A silicone suction cup is pushed onto a metal stem and snaps behind a bead. Under load its neck would swell outward and slip off. Design the part that surrounds the neck and prevents this.

Take the lower face of the neck's groove as datum. The groove is 2.5 mm high with a 16 mm floor and R1 corners. Below it is a 24.4 mm shoulder, and above it a soft collar, 20 mm across and 2.5 mm thick. The neck's bore is 9 mm as moulded. The bead is 12.5 mm across, with its holding face 2.5 mm below the datum.

The cup pulls on the bead with 57 N. Your part goes on over the wetted collar while the neck is still empty, and it should not matter which way up. It must not stand out past the shoulder. Expect -40 to 200 °C and food nearby. Quantity: 20,000 a year.

The lock is a matter of gaps. A 16 mm bore leaves (16 - 12.5) / 2 = 1.75 mm over the bead, while the neck wall is (16 - 9) / 2 = 3.5 mm thick. To let the bead out, the rubber must be squeezed to half its thickness, as long as the ring doesn't give way. The ring is therefore closed, with no split that could open.

Acetal would stop at about 90 °C. PTFE covers the whole range, and since it can't be injection moulded, the ring is turned from tube in one set-up.

It is 2.5 mm high and fills the groove. The outside is 19.4 mm, which gives a 1.7 mm wall and stays inside the shoulder. Both edges of the bore are rounded R1: they fit the groove's corners and lead the collar in from either side. The outer edges are R0.4.

CAD program (CadQuery, mm):

```python
"""Neck ring. Locks the neck behind the bead. Origin in the middle of its underside."""

import cadquery as cq

RING_D = 19.4
RING_H = 2.5
RING_R = 0.4
RING_BORE = 16
RING_BORE_R = 1  # leads the collar in, either way up

ring = (
    cq.Workplane("XY")
    .circle(RING_D / 2)
    .extrude(RING_H)
    .edges("%CIRCLE")
    .fillet(RING_R)
    .faces(">Z")
    .workplane()
    .hole(RING_BORE)
    .faces("|Z")
    .edges(cq.selectors.RadiusNthSelector(0))
    .fillet(RING_BORE_R)
)

result = ring
```
